The shell holds a wheelchair's joystick, display and sounder at the front of the right armrest. Datum: its rear face, middle line and underside.

- It is screwed from below to a metal bar, 20 wide and 12 high, that enters from the rear with its underside 5 up and ends at 103.5. M4 threads: at 9.5 on the middle, and at 96.5, 5 either side.
- A 4.5 mm lead enters above the bar, 21.5 up. A 3 mm rubber sheet, 26.5 wide at the rim and 25 at its foot, will seal round both.
- The lid lies on sponge tape over the rim, 31 up. Its tabs take side screws at 33.5 and 138.5, 19 up, 20.8 from the middle.
- The sounder must be heard through a 34 × 22 stick-on membrane, centred at 127.5.
- The arm behind it is 50 wide; total length up to 180.
- Riders press down on it to stand up: 750 N over the front screws.
- Rain. 3,000 a year.

Riders lean on this end of the arm, so the shell is glass-filled nylon, PA6-GF30, moulded as a trough 165.5 mm long and 50 wide with 2.5 mm sides and a 3 mm floor. The underside has a 12 mm edge, which suits a hand that grips it.

The bar takes the bending. The shell only has to hang on it, so the floor thickens to 5 mm in two beds, under the rear screw and under the front pair. With 750 N over the front pair, each head presses 375 N on a shear area of π × 7 × 5 = 110 mm², or 3.4 MPa. Bending loads the floor harder: the sides bring the load down 23.8 from the middle, 15.3 outside the edge of a head. 375 × 15.3 = 5,700 N mm on the bed's 25 × 5² / 6 = 104 mm³ makes 55 MPa, about half of what damp PA6-GF30 bears.

The rear wall has an opening down to the floor, 26 mm wide at the rim and 24.5 at the floor, which squeezes the rubber sheet by 0.25 a side. The rubber sheet stands in it, just short of the step of the rear bed. Five slots, 2.5 mm wide, let the sounder out and stay within the membrane's area. The sides thicken where the lid's tabs come down, and only the four side holes are drilled.

The part in FreeCAD (millimetres):

```python
"""Control pod shell.

X runs forward from the rear end of the arm's beam, so the shell's rear face lies at X = 264.5; Y = 0 is the middle line and Z = 0 the underside.
"""

import math
import FreeCAD as App
import Part
from FreeCAD import Vector

DRAFT = 1.5
WALL = 3
SKIN = 2.5  # mouldings
ARM_HALF = 25
ARM_SEAM = 31
CONTROL_U = (264.5, 430)
TABS = (298, 403)  # side screws that hold pad and lids
TAB_Z = 19
BAR_Z = 5
BAR_END = 368
POD_SCREWS = [(274, 0), (BAR_END - 7, -5), (BAR_END - 7, 5)]
GRILLE = range(380, 410, 6)
GROMMET_U, GROMMET_T, GROMMET_HALF = 265, 3, 13  # it shuts the control pod's rear wall round bar and lead


def box(x0, x1, y0, y1, r, r_end=None):
    return x0, x1, y0, y1, r, r_end or r


def outline(sides, inset=0.0, z=0.0):
    """A closed wire of lines and tangent arcs round a box, anticlockwise, moved in by inset."""
    x0, x1, y0, y1, r, r_end = sides
    x0, x1, y0, y1 = x0 + inset, x1 - inset, y0 + inset, y1 - inset
    a, b = max(r - inset, 0.4), max(r_end - inset, 0.4)
    k = 1 - math.sqrt(0.5)

    def line(p, q):
        return Part.LineSegment(Vector(*p, z), Vector(*q, z)).toShape()

    def arc(p, q, s):
        return Part.Arc(Vector(*p, z), Vector(*q, z), Vector(*s, z)).toShape()

    return Part.Wire([
        line((x0 + a, y0), (x1 - b, y0)),
        arc((x1 - b, y0), (x1 - k * b, y0 + k * b), (x1, y0 + b)),
        line((x1, y0 + b), (x1, y1 - b)),
        arc((x1, y1 - b), (x1 - k * b, y1 - k * b), (x1 - b, y1)),
        line((x1 - b, y1), (x0 + a, y1)),
        arc((x0 + a, y1), (x0 + k * a, y1 - k * a), (x0, y1 - a)),
        line((x0, y1 - a), (x0, y0 + a)),
        arc((x0, y0 + a), (x0 + k * a, y0 + k * a), (x0 + a, y0)),
    ])


def slab(sides, z0, z1, inset=0.0, edge=0.0, draft=DRAFT):
    """The outline drawn from z0 to z1, narrowing by the draft, with the edge at z1 rounded."""
    lean = abs(z1 - z0) * math.tan(math.radians(draft))
    solid = Part.makeLoft([outline(sides, inset, z0), outline(sides, inset + lean, z1)], True, True)
    if edge:
        rim = [e for e in solid.Edges if all(abs(v.Z - z1) < 0.01 for v in e.Vertexes)]
        solid = solid.makeFillet(edge, rim)
    return solid


def slot(x, half, width, height):
    """A round-ended slot along Y, standing on Z = 0."""
    r = width / 2
    a, b, c, d = Vector(x + r, -half, 0), Vector(x + r, half, 0), Vector(x - r, half, 0), Vector(x - r, -half, 0)
    wire = Part.Wire([
        Part.LineSegment(a, b).toShape(),
        Part.Arc(b, Vector(x, half + r, 0), c).toShape(),
        Part.LineSegment(c, d).toShape(),
        Part.Arc(d, Vector(x, -half - r, 0), a).toShape(),
    ])
    return Part.Face(wire).extrude(Vector(0, 0, height))


def arm_slab(span, z0, z1, inset, edge):
    """Beam and pod run on as one shape; each ends flat where it faces the other."""
    whole = slab(box(span[0] - 50, span[1], -ARM_HALF, ARM_HALF, 13, 21), z0, z1, inset, edge)
    return whole.common(slab(box(span[0], span[1] + 50, -50, 50, 5), z0, z1, inset)).Solids[0]


def bar_notch(span):
    """The pod's bar and lead pass through the facing ends of beam and pod."""
    return slab(box(span[0] - 3, GROMMET_U + GROMMET_T + 1, -GROMMET_HALF, GROMMET_HALF, 0.5), ARM_SEAM, WALL)


TAB_Y = ARM_HALF - (ARM_SEAM - TAB_Z) * math.tan(math.radians(DRAFT))
TAB_FACE = 20.8


def trough(span):
    """The floor is thicker where the pod's bar lies on it."""
    edge = 12
    beds = [(span[0] - 2, 286), (BAR_END - 20, BAR_END + 5)]
    pads = [slab(box(u - 6, u + 6, *sorted((way * (TAB_FACE - 0.1), way * 30)), 1), 0, ARM_SEAM + 1, draft=0.55)
            for u in TABS for way in (1, -1)]
    pads += [slab(box(*bed, -30, 30, 1), 0, BAR_Z) for bed in beds]
    hollow = arm_slab(span, ARM_SEAM, WALL, SKIN, edge - SKIN)
    for pad in pads:
        hollow = hollow.cut(pad)
    shell = arm_slab(span, ARM_SEAM, 0, 0, edge).cut(hollow).removeSplitter()
    return shell.cut(bar_notch(span)).removeSplitter()


def pod_moulding(span):
    pod = trough(span)
    r = 4.7 / 2
    for x, y in POD_SCREWS:
        pod = pod.cut(Part.makeCone(r - BAR_Z * math.tan(math.radians(1)), r, BAR_Z, Vector(x, y, 0)))
    for u in GRILLE:  # sounder grille
        pod = pod.cut(slot(u, 7, 2.5, WALL))
    return pod


def tab_bores(d, y):
    return [Part.makeCylinder(d / 2, 7, Vector(u, way * y, TAB_Z), Vector(0, -way, 0)) for u in TABS for way in (1, -1)]


piece = pod_moulding(CONTROL_U)
for bore in tab_bores(3.2, TAB_Y + 0.2):
    piece = piece.cut(bore)

result = piece.removeSplitter()
Part.show(result)
```
